- Left end of a flail mower's head; carries rotor, drive, shoe and roller. Positions are (y rearward, z up).
- Closes a 4 mm skin, outer corners (−10, 268), (−10, 308), (108, 308), (229, 416), (365, 416), (484, 300), (484, 140), and a 40 × 80 mm tube centred on (504, 243).
- Rotor (272, 222): housing inside, four M10 on a 96 mm circle; a 44 mm pulley hub enters. The rotor, with its 30 mm shaft, leaves downward.
- Motor (440, 469), 22 mm shaft neck: its carrier slides 30 mm towards the rotor and 12 away, on three M10 at (−20, 84), (20, 84), (−12, −77), along and across the belt.
- M12: shoe (118, 146), (368, 122); roller (420, 135), and 98 mm from there at 1°, 15°, 29°.
- M8 flap rod (11.5, 286); M6 belt guard (167, 247), (260, 439), (453, 275).
- Stump: 6.5 kN on the shoe. 150 a year.

Rotor, motor, shoe, roller and guard are all bolted to this plate, so one laser cut sets their positions. I use 6 mm S355. A stump low on the shoe puts about 4 kN on each of its bolts, 56 MPa of bearing.

The rotor leaves downward, with its shaft through the plate. A slot 34 mm wide therefore runs from the rotor's axis down through the lower edge, and the shaft drops out through it. At the axis it opens to 48 mm for the pulley's hub.

Above the skin the plate rises as a tower to z 579 for the motor. Three parallel slots, one of 26 mm for the shaft and two of 11 mm for the bolts, allow the 42 mm of belt travel. The two bolts at 84 mm across the belt stand only 40 mm apart, so they share one slot, 93 mm long.

Elsewhere the outline stands 6 to 9 mm outside the skin, as a ledge for the fillet weld, and it covers the end of the tube. The guard's three holes are tapped. Edges are broken on both faces.

CAD program (FreeCAD, mm):

```python
"""Drive side plate."""

import math
import FreeCAD as App
import Part
from FreeCAD import Vector

CLEAR = {3: 3.4, 6: 6.6, 8: 9, 10: 11, 12: 13.5, 16: 16.5, 20: 20.5}
ROTOR = (272, 222)
MOTOR = (440, 469)
SIDE_T = 6
SIDE_BELOW = [(542, 190, 30), (528, 86, 20), (135, 92, 30), (75, 137, 20), (-20, 265, 25), (-16, 315, 22), (102, 315, 20)]
DRIVE_ABOVE = [(224, 421, 30), (355, 579, 15), (482, 579, 15), (537, 500, 15), (526, 375, 40)]
FLAP_ROD = (11.5, 286)
SHOE_BOLTS = [(118, 146), (368, 122)]
HANGER_PIVOT = (420, 135)
HANGER_REACH = 98
HANGER_ANGLE = 15
HANGER_STEPS = (-14, 0, 14)
ROTOR_BEARING = (30, 62, 25)
HOUSING_CIRCLE = 96
SLED_TRAVEL = (-30, 12)
SLED_BOLTS = [(-20, 84), (20, 84), (-12, -77)]
BELT_ANGLE = math.degrees(math.atan2(MOTOR[1] - ROTOR[1], MOTOR[0] - ROTOR[0]))
GUARD_OUTLINE = [(232, 108), (318, 120), (519, 383), (531, 497), (480, 568), (370, 571), (192, 322), (167, 168)]
GUARD_TAB_REACH = 13
GUARD_TABS = [(6, 0.5), (5, 0.56), (1, 0.62)]  # which side of the guard, and how far along it


def side(datum):
    """The upright plane along the machine on which (y, z) are drawn, for a piece whose origin lies at datum."""
    turn = App.Rotation(Vector(0, 1, 0), Vector(0, 0, 1), Vector(1, 0, 0), "XYZ")
    return App.Placement(Vector(0, -datum[0], -datum[1]), turn)


def polar(middle, radius, degrees):
    return middle[0] + radius * math.cos(math.radians(degrees)), middle[1] + radius * math.sin(math.radians(degrees))


def bolt_circle(middle, diameter, start=45):
    return [polar(middle, diameter / 2, start + 90 * k) for k in range(4)]


def corner_face(corners, z):
    """A polygon whose corners are rounded by their third figure."""
    points, runs = [Vector(c[0], c[1], z) for c in corners], []
    for k, corner in enumerate(corners):
        here, size = points[k], corner[2]
        back = (points[k - 1] - here).normalize()
        on = (points[(k + 1) % len(points)] - here).normalize()
        half = back.getAngle(on) / 2
        reach = size / math.tan(half)
        crown = here + (back + on).normalize() * (size / math.sin(half) - size)
        runs.append((here + back * reach, crown, here + on * reach))
    edges = []
    for (start, crown, end), following in zip(runs, runs[1:] + runs[:1]):
        edges.append(Part.Arc(start, crown, end).toShape())
        edges.append(Part.LineSegment(end, following[0]).toShape())
    return Part.Face(Part.Wire(edges))


def holes(diameter, spots):
    return [Part.makeCylinder(diameter / 2, 2 * SIDE_T, Vector(y, z, -SIDE_T)) for y, z in spots]


def belt_slot(middle, travel, width):
    """A slot along the belt, with travel between the centres of its ends."""
    low, high = polar(middle, -travel / 2, BELT_ANGLE), polar(middle, travel / 2, BELT_ANGLE)
    a, b, c, d, e, f = [
        Vector(*polar(end, width / 2, BELT_ANGLE + turn), -SIDE_T)
        for end, turn in ((low, -90), (high, -90), (high, 0), (high, 90), (low, 90), (low, 180))
    ]
    outline = Part.Wire([
        Part.LineSegment(a, b).toShape(),
        Part.Arc(b, c, d).toShape(),
        Part.LineSegment(d, e).toShape(),
        Part.Arc(e, f, a).toShape(),
    ])
    return Part.Face(outline).extrude(Vector(0, 0, 2 * SIDE_T))


def off_motor(along, beside_belt):
    """The (y, z) of a place that is given along the belt and across it."""
    return polar(polar(MOTOR, along, BELT_ANGLE), beside_belt, BELT_ANGLE + 90)


def guard_tab_spot(edge, share):
    """Where a tab's bolt stands, and the direction, in degrees, in which the tab leaves the guard."""
    a, b = GUARD_OUTLINE[edge], GUARD_OUTLINE[(edge + 1) % len(GUARD_OUTLINE)]
    along = math.degrees(math.atan2(b[1] - a[1], b[0] - a[0]))
    return polar(polar(a, share * math.dist(a, b), along), GUARD_TAB_REACH, along - 90), along - 90


def side_plate_holes():
    return [
        *holes(CLEAR[10], bolt_circle(ROTOR, HOUSING_CIRCLE)),
        *holes(CLEAR[8], [FLAP_ROD]),
        *holes(CLEAR[12], [*SHOE_BOLTS, HANGER_PIVOT, *(polar(HANGER_PIVOT, HANGER_REACH, HANGER_ANGLE + step) for step in HANGER_STEPS)]),
    ]


plate = corner_face(SIDE_BELOW + DRIVE_ABOVE, -SIDE_T / 2).extrude(Vector(0, 0, SIDE_T))

cuts = side_plate_holes()
cuts += holes(48, [ROTOR])
gap = ROTOR_BEARING[0] + 4
cuts.append(Part.makeBox(gap, 200, 2 * SIDE_T, Vector(ROTOR[0] - gap / 2, ROTOR[1] - 200, -SIDE_T)))  # the rotor drops out through this
for (along, beside_belt), width in (((0, 0), 26), *((spot, CLEAR[10]) for spot in SLED_BOLTS)):
    middle = off_motor(along + sum(SLED_TRAVEL) / 2, beside_belt)
    cuts.append(belt_slot(middle, SLED_TRAVEL[1] - SLED_TRAVEL[0], width))
cuts += holes(6, [guard_tab_spot(*tab)[0] for tab in GUARD_TABS])

for tool in cuts:
    plate = plate.cut(tool)
plate = plate.removeSplitter()

result = plate.transformed(side(ROTOR).toMatrix())
Part.show(result)
```
